- Job: the tubular body of a small submersible pump motor. It holds the stator and lines up the two end shields that carry the rotor.
- Datum: the face on which the front shield's rim seats. The rear shield's rim seats 112 mm behind it. Both shields have spigots 122.95 mm in diameter and 5 mm long, and rims 127 mm across.
- Stator core: steel, 122.7 mm in diameter, 28 mm long, front face 46 mm behind the datum. It goes in already wound, with end turns 104 mm across, and must not turn under 1.1 N m.
- Lead grommet: for a 12 mm hole in a 2 mm panel, at the top, 15 mm behind the datum.
- Four M4 bolts inside, on a 113 mm circle, clamp the shields with about 1,250 N each.
- Resin is cast round the closed motor, which then runs at about 70 °C. Outside diameter: 129 mm at most.
- 4,000 a year.

The core has to sit tight at a fixed depth, and both shields have to share its axis. One tube with bores on a common axis does this.

- **Rolled steel:** 3 mm S235 sheet is cut, rolled, welded along one seam and bored. Steel expands with the core. At 70 °C an aluminium shell would lose 11e-6 × 122.7 × 50 = 0.07 mm of grip.
- **Seat:** 122.6 mm, so the core is pressed in with 0.1 mm. Hoop stress is at most 0.1 / 122.6 × 210,000 = 171 MPa, below the 235 MPa yield.
- **Stop:** a 4 mm band behind the seat keeps its rolled bore of 121 mm. It sets the core's depth without another part, and the end turns pass through it.
- **End bores:** 123 mm. The core slides freely until it reaches its seat, and the shields fit with 0.05 mm play. The wall left is 2 mm, which suits the grommet.
- **Mouths:** 1 mm lead-ins guide core and spigots.

The part in CadQuery (millimetres):

```python
"""Shell.

Its z runs forward from the rear end, so the datum is at z = 112; y is up.
Stations, named ..._AT, are measured from the resin's front face, 17 mm ahead of the datum.
"""

import cadquery as cq

BRACKET_AT = -12
MOTOR_D, MOTOR_L, SHELL_BORE = 127, 122, 123
STATOR_SEAT, STOP_BORE, STOP_L = 122.6, 121, 4  # the stop stays as rolled
SHIELD_RIM = 5
GROMMET_AT = -32
GROMMET_HOLE = 12
REAR_AT = BRACKET_AT - MOTOR_L
SHELL_AT, SHELL_L = REAR_AT + SHIELD_RIM, MOTOR_L - 2 * SHIELD_RIM
CORE_AT = -91
CORE_L = 28
LEAD_IN = 1


def turned(*corners):
    """A solid of revolution through corners (r, z)."""
    return cq.Workplane("XZ").polyline(corners).close().revolve(360, (0, 0, 0), (0, 1, 0))


def shell_bores():
    """(diameter, depth) from the front and from the rear: the stator drops in as far as its seat, and is pressed on to a stop"""
    stop, mouth = SHELL_AT + SHELL_L - CORE_AT, [(SHELL_BORE + 0.8, 0), (SHELL_BORE, LEAD_IN)]
    behind = SHELL_L - stop - STOP_L
    return ([*mouth, (SHELL_BORE, stop - CORE_L - LEAD_IN), (STATOR_SEAT, stop - CORE_L), (STATOR_SEAT, stop), (STOP_BORE, stop)],
            [*mouth, (SHELL_BORE, behind - LEAD_IN), (STOP_BORE, behind)])


front, rear = shell_bores()
shell = turned((MOTOR_D / 2, 0), (MOTOR_D / 2, SHELL_L), *((d / 2, SHELL_L - z) for d, z in front), *((d / 2, z) for d, z in reversed(rear)))
grommet_hole = (
    cq.Workplane("XZ", origin=(0, 0, GROMMET_AT - SHELL_AT))
    .circle(GROMMET_HOLE / 2)
    .extrude(-MOTOR_D)
)

result = shell.cut(grommet_hole)
```
